A drone's arm folds by 110° on a vertical pin. Two of these bearings, one from each face, line the hole in the moving half.

- Eye of the moving half: 15 mm high, 11 mm across, hole 7 mm.
- Pin: 5 mm, tolerance m6, held still in a fork.
- Fork gap: 16.1 mm. The eye must not rub on it.
- With the lock open, the arm's weight puts 4.9 N m across the eye. In flight the lock takes the load.
- A folded arm must stay put when the drone is tilted 25°, which takes 4.9 x sin 25° = 2.1 N m of friction per hinge.
- It turns slowly, by hand, a few times a day, in dust and damp and without lubrication.
- 12 per drone, 600 a year.

Friction is wanted here as much as bearing. Acetal runs dry on steel, doesn't swell much in damp, and turns cleanly from rod in one chucking.

The outside is 7.03 mm for a press in the 7 mm hole, and the bore is 4.99 mm. The 1 mm wall is therefore squeezed between eye and pin. That should give about 3 N m a hinge against the 2.1 N m needed. It is an estimate to be tested, since acetal relaxes with time.

Each bush is 7.3 mm long below its flange, so two nearly fill the eye and leave 0.4 mm between them. The arm's weight presses them with 6 x 4,900 / (5 x 15²) = 26 MPa at the ends. A flange 9 mm across and 0.5 mm thick keeps the eye off the fork: 15 + 2 x 0.5 = 16 mm in a 16.1 mm gap. A 0.3 mm chamfer leads the press fit in.

CAD program (build123d, mm):

```python
"""Hinge bush."""

from build123d import *

BUSH_D, BUSH_L, BUSH_PRESS, BUSH_FLANGE_D, BUSH_FLANGE_T = 7, 7.3, 0.03, 9, 0.5
BUSH_BORE = 4.99  # tight on the pin: about 3 N m of friction keeps a folded arm where it is put


def turned(profile, axis=Axis.Z, mode=Mode.ADD):
    """Adds a body of revolution from (radius, place along the axis) points."""
    with BuildSketch(Plane.XZ, mode=Mode.PRIVATE) as section:
        with BuildLine():
            Polyline(*[p if axis == Axis.Z else p[::-1] for p in profile], close=True)
        make_face()
    revolve(section.sketch, axis, mode=mode)


r = (BUSH_D + BUSH_PRESS) / 2
with BuildPart() as bush:
    turned(((BUSH_BORE / 2, -BUSH_L), (r - 0.3, -BUSH_L), (r, 0.3 - BUSH_L), (r, 0), (BUSH_FLANGE_D / 2, 0), (BUSH_FLANGE_D / 2, BUSH_FLANGE_T), (BUSH_BORE / 2, BUSH_FLANGE_T)))

result = bush.part
```
